The front idler of a rubber-tracked robot slides level, 20 mm either way, in a fork of two steel plates 36 mm apart, and this part, fixed to the idler's 50 mm hub inside the fork, must lie flat on the outer plate and keep the idler square. From the idler's axis, an M8 clamp screw comes through a slot in that plate 42 mm behind and 89 mm below, clear of the wheel's rim, and pulls with 15 kN; a 16 mm cross tube sits 56 mm behind and 52 mm below, and comes 20 mm nearer at the rear end of the slide. A belt running 10 mm off centre twists the idler with 25 N m; 200 are needed a year, for work in mud.

The part has to reach from the hub to a screw 98 mm away, round a tube that lies between them. A flat plate does that without bending: 8 mm S355, laser cut, tapped and welded to the hub.

- The eye is 34 mm in radius round a 50.3 mm hole, so it bears on the fork's prongs above and below the hub.
- The neck drops almost straight from the eye and then turns back to the screw. With the idler fully back it still clears the cross tube by 3 mm.
- The toe has a 12 mm radius round the M8 thread. In the worst direction of twist the cheek bears only on the toe's edge, 12 mm from the screw, and 25 N m then asks 2.1 kN of the 15 kN clamp.
- The thread is in the cheek itself, so no nut has to be held inside the fork.

Radii of 10 mm ease the inner corners.

CAD program (CadQuery, mm):

```python
"""Idler cheek."""

from math import cos, radians, sin

import cadquery as cq

CUT_PLAY = 0.3  # of a tab or tube in a laser-cut opening
HUB_D = 50
IDLER_CHEEK_T = 8
IDLER_CHEEK_R = 34
CLAMP_AT, CHEEK_TOE_R, CHEEK_HEEL, CHEEK_INSTEP = (42, -89), 12, (8, -76), (24, -66)


def on_arc(center, radius, angle):
    return (
        center[0] + radius * cos(radians(angle)),
        center[1] + radius * sin(radians(angle)),
    )


def make_idler_cheek():
    """Welded on the idler's hub. Clamped flat to the fork's outer plate, it holds the idler square."""
    eye = [on_arc((0, 0), IDLER_CHEEK_R, a) for a in (-40, 85, 210)]
    toe = [on_arc(CLAMP_AT, CHEEK_TOE_R, a) for a in (230, 322.5, 415)]
    cheek = (
        cq.Workplane("XY")
        .moveTo(*eye[0])
        .threePointArc(eye[1], eye[2])
        .lineTo(*CHEEK_HEEL)
        .lineTo(*toe[0])
        .threePointArc(toe[1], toe[2])
        .lineTo(*CHEEK_INSTEP)
        .close()
        .extrude(IDLER_CHEEK_T)
    )
    for x, y in (CHEEK_HEEL, CHEEK_INSTEP, eye[0]):
        corner = cq.selectors.NearestToPointSelector((x, y, IDLER_CHEEK_T / 2))
        cheek = cheek.edges(corner).fillet(10)
    return (
        cheek.faces(">Z")
        .workplane(origin=(0, 0, 0))
        .hole(HUB_D + CUT_PLAY)
        .moveTo(*CLAMP_AT)
        .hole(8)  # M8
    )


result = make_idler_cheek()
```
